A robot's wheel is screwed to the 2 mm steel floor of a motor drum, and this part gives each M3 screw its thread; three a motor make 60,000 a year. From the floor's outer face, the screws enter 3 to 4 mm through 4.5 mm holes on a 30 mm circle, and inside the drum standing parts begin at 7.3 mm, less 0.25 mm of end float, with an insulator from 6.5 mm whose bore has a radius of 17.4 mm about the drum's axis. On the floor itself, the drum's hub leaves a notch 6.8 mm wide round each hole. The wheel passes 4.5 N m, which is 100 N across each screw, must seat flat on the floor, and no water may get in through the thread.

Two millimetres of sheet hold only four turns of an M3 thread, and a tapped through hole would leak. A closed steel insert solves both. At 60,000 a year it is cold formed from C10C, then knurled and tapped.

It goes in from inside. A flange 6 mm across and 1 mm thick bears on the floor, so tightening a screw pulls the insert home. The knurl stands 0.1 mm over the 4.5 mm hole and stops it turning. Its grooves would let water past the insert, so it is pressed in with retaining compound, which seals them. Its outer end stays 0.05 mm below the face, so the wheel seats on the floor.

The thread reaches 5 mm deep, of which the last 1 mm is the tap's lead, and the hole ends at 5.75 mm. The closed end is at 6.5 mm, 0.55 mm clear of the standing parts at full float. Its 0.8 mm bevel widens the gap to the insulator's bore, which is only 0.15 mm beside the full shank.

The model, in CadQuery:

```python
"""Thread insert."""

import cadquery as cq

CUP_T = 2  # sheet thickness
OUTPUT_THREAD = 3
INSERT_D, INSERT_KNURL, INSERT_SUNK = 4.5, 0.1, 0.05
INSERT_FLANGE_D, INSERT_FLANGE_T = 6, 1
INSERT_TOP_Z, INSERT_TAPER, INSERT_EDGE = 6.5, 0.8, 0.2
INSERT_THREAD_Z, INSERT_HOLE_Z = 5, 5.75  # the tap's tip goes two pitches past the full thread
PITCHES = {2: 0.4, 3: 0.5}  # ISO metric coarse

shank, flange = INSERT_D + INSERT_KNURL, CUP_T + INSERT_FLANGE_T
core = OUTPUT_THREAD - PITCHES[OUTPUT_THREAD]

result = (
    cq.Workplane("XZ")
    .moveTo(OUTPUT_THREAD / 2, INSERT_SUNK)
    .lineTo(shank / 2 - INSERT_EDGE, INSERT_SUNK)
    .lineTo(shank / 2, INSERT_SUNK + INSERT_EDGE)
    .lineTo(shank / 2, CUP_T)
    .lineTo(INSERT_FLANGE_D / 2 - INSERT_EDGE, CUP_T)
    .tangentArcPoint((INSERT_EDGE, INSERT_EDGE))
    .lineTo(INSERT_FLANGE_D / 2, flange - INSERT_EDGE)
    .tangentArcPoint((-INSERT_EDGE, INSERT_EDGE))
    .lineTo(INSERT_D / 2 + INSERT_EDGE, flange)
    .tangentArcPoint((-INSERT_EDGE, INSERT_EDGE))
    .lineTo(INSERT_D / 2, INSERT_TOP_Z - INSERT_TAPER)
    .lineTo(INSERT_D / 2 - INSERT_TAPER, INSERT_TOP_Z)
    .lineTo(0, INSERT_TOP_Z)
    .lineTo(0, INSERT_HOLE_Z)
    .lineTo(core / 2, INSERT_HOLE_Z)
    .lineTo(core / 2, INSERT_THREAD_Z)
    .lineTo(OUTPUT_THREAD / 2, INSERT_THREAD_Z)
    .close()
    .revolve(360, (0, 0, 0), (0, 1, 0))
)
```
